In a 1.95 kg walking robot, this piece hangs the leg's roll joint under the servo that turns the leg about the vertical. Datum: the centre of that servo's horn face, which looks down.

- Roll axis: fore and aft, 28.5 mm below the datum.
- Front: an idler wheel, its face 26.9 mm ahead, with an M3 centre screw that must stay within reach.
- Rear: the roll servo's horn, its face 16.5 mm behind and looking forward. The thigh servo's case ends 12 mm behind the datum, so 4.5 mm is free between them.
- Horns and wheel have four M2 threads on a 16 mm circle, square to the vertical on the wheel and turned 45° on both horns. The horns have a 7.3 mm spigot.
- The rear screws are driven from the front, before the thigh servo goes in.
- Load: 1.8 N m fore and aft at stall.
- Indoors; 80 a year.

A U of 1.5 mm 5052 sheet, laser-cut and folded, reaches both faces in one piece and needs no tooling.

The moment loads the front ear with 1.8 / 0.0434 = 41 N, 22 mm from the upper horn's front screws. With two 2.4 mm holes in a width of 22 mm, the stress is 41 × 22 / (17.2 × 1.5² / 6) = 140 MPa, against a yield of 193.

The rear ear lies in front of its horn. It takes 1.5 of the 4.5 mm there and leaves 3.0 for screw heads of 1.6. It is round, with four screws and a 7.5 mm hole on the spigot.

The front ear ends 3.5 mm past the axis in an open notch, which leaves the idler's screw free. It has three screws. Two 4.5 mm holes let the driver through to the rear ear's screws nearest the base; the other two are reached past the ear's end.

CAD program (CadQuery, mm):

```python
"""Hip fork, drawn upside down: its ears rise from the base, whose face on the upper horn is z = 0. The front is toward -Y; the brief's datum is at (0, 4, 0)."""

import cadquery as cq

T, BEND = 1.5, 1.5  # sheet thickness, inside radius
ROOT = T + BEND  # where a flange's flat begins, above the underside of its base
M2_FREE = 2.4
CASE = 16
FLANGE = 17
HORN = 20.5
HORN_BOLTS = 8
EAR, EAR_TIP, NOTCH = 11, 3.5, 7.5  # a fork's ear: half width, length past the axis, notch
YAW_Y = 4
HIP_DROP = 28.5
CARRIER = CASE + 1.9  # inner face of the carrier of the front idler
FRONT_EAR, REAR_EAR = CARRIER + T + HORN - FLANGE, HORN - T  # inner faces of the two ears, ahead of and behind the origin
ACCESS = 4.5  # holes in a front ear, which pass the rear one's screws on their driver


def horn_holes(plane, origin):
    """Cutter for a horn's four screws and its centre, one sheet thick."""
    return (
        cq.Workplane(plane, origin=origin)
        .circle(NOTCH / 2)
        .polarArray(HORN_BOLTS, 45, 360, 4)
        .circle(M2_FREE / 2)
        .extrude(T)
    )


# the bent strip, seen from the side
fork = (
    cq.Workplane("YZ", origin=(-EAR, 0, 0))
    .polyline([
        (-FRONT_EAR - T, 0),
        (REAR_EAR + T, 0),
        (REAR_EAR + T, HIP_DROP + EAR),
        (REAR_EAR, HIP_DROP + EAR),
        (REAR_EAR, T),
        (-FRONT_EAR, T),
        (-FRONT_EAR, HIP_DROP + EAR_TIP),
        (-FRONT_EAR - T, HIP_DROP + EAR_TIP),
    ])
    .close()
    .extrude(2 * EAR)
)

# corners of the front ear, then of the rear one
fork = fork.faces(">Z[-2]").edges("|Y").fillet(2)
fork = fork.faces(">Z").edges("|Y").fillet(10)

# bends, inside and outside
fork = fork.faces("<Z[-2]").edges("|X").fillet(BEND)
fork = fork.faces("<Z").edges("|X").fillet(ROOT)

# the front ear has three screws, and is notched to slide over the idler's screw
front_holes = (
    cq.Workplane("XZ", origin=(0, -FRONT_EAR, HIP_DROP))
    .polarArray(HORN_BOLTS, 180, 180, 3)
    .circle(M2_FREE / 2)
    .polarArray(HORN_BOLTS, 225, 90, 2)
    .circle(ACCESS / 2)
    .pushPoints([(0, 4)])
    .slot2D(8 + NOTCH, NOTCH, 90)
    .extrude(T)
)

result = (
    fork
    .cut(horn_holes("XY", (0, YAW_Y, 0)))
    .cut(front_holes)
    .cut(horn_holes("XZ", (0, REAR_EAR + T, HIP_DROP)))
)
```
